- The laminated core of an oil-immersed transformer stands over two steel feet and must not touch them. One strap at the top earths the core; a second contact would close a loop in which current circulates. This part separates core and foot.
- Datum: the foot's top face. The foot is 101.6 mm wide along the core's yoke and 540 mm long across it.
- The yoke's flat underside lies 2 mm above the datum and is 70 mm wide across the yoke. Beside it the yoke steps up by 10 mm and more, to a full thickness of 230 mm.
- Steel clamps stand on the foot on both sides, 254 mm apart.
- Load: half the core, about 885 kg by estimate.
- In mineral oil up to 85 °C.
- Two per transformer, 120 a year.

A plain rectangle of 2 mm pressboard fills the gap between foot and yoke. Pressboard insulates well once it is soaked in oil, and it is cut from sheet without a tool.

The weight rests only on the yoke's lowest step: 885 × 9.81/(70 × 101.6) = 1.2 MPa, a light load for pressboard.

Along the yoke the pad measures 121.6 mm, so it stands 10 mm past each edge of the foot. A pad cut flush would leave core and foot only 2 mm apart round its edge, where a burr or a chip could bridge them.

Across the yoke it is 230 mm long, as thick as the whole core, so the higher steps also have board beneath them. That leaves 12 mm to the clamp at each end.

The model, in CadQuery:

```python
"""Foot pad."""

import cadquery as cq

PACKETS = [(250, 70), (230, 120), (200, 166), (165, 200), (120, 230)]  # strip width, stack over it: 47,410 mm2 in a 260 circle
CORE_T = PACKETS[-1][1]
CORE_FOOT_W = 101.6
FOOT_PAD_T = 2
w = CORE_FOOT_W + 20
h = CORE_T
t = FOOT_PAD_T

result = cq.Workplane("XY").rect(w, h).extrude(t)
```
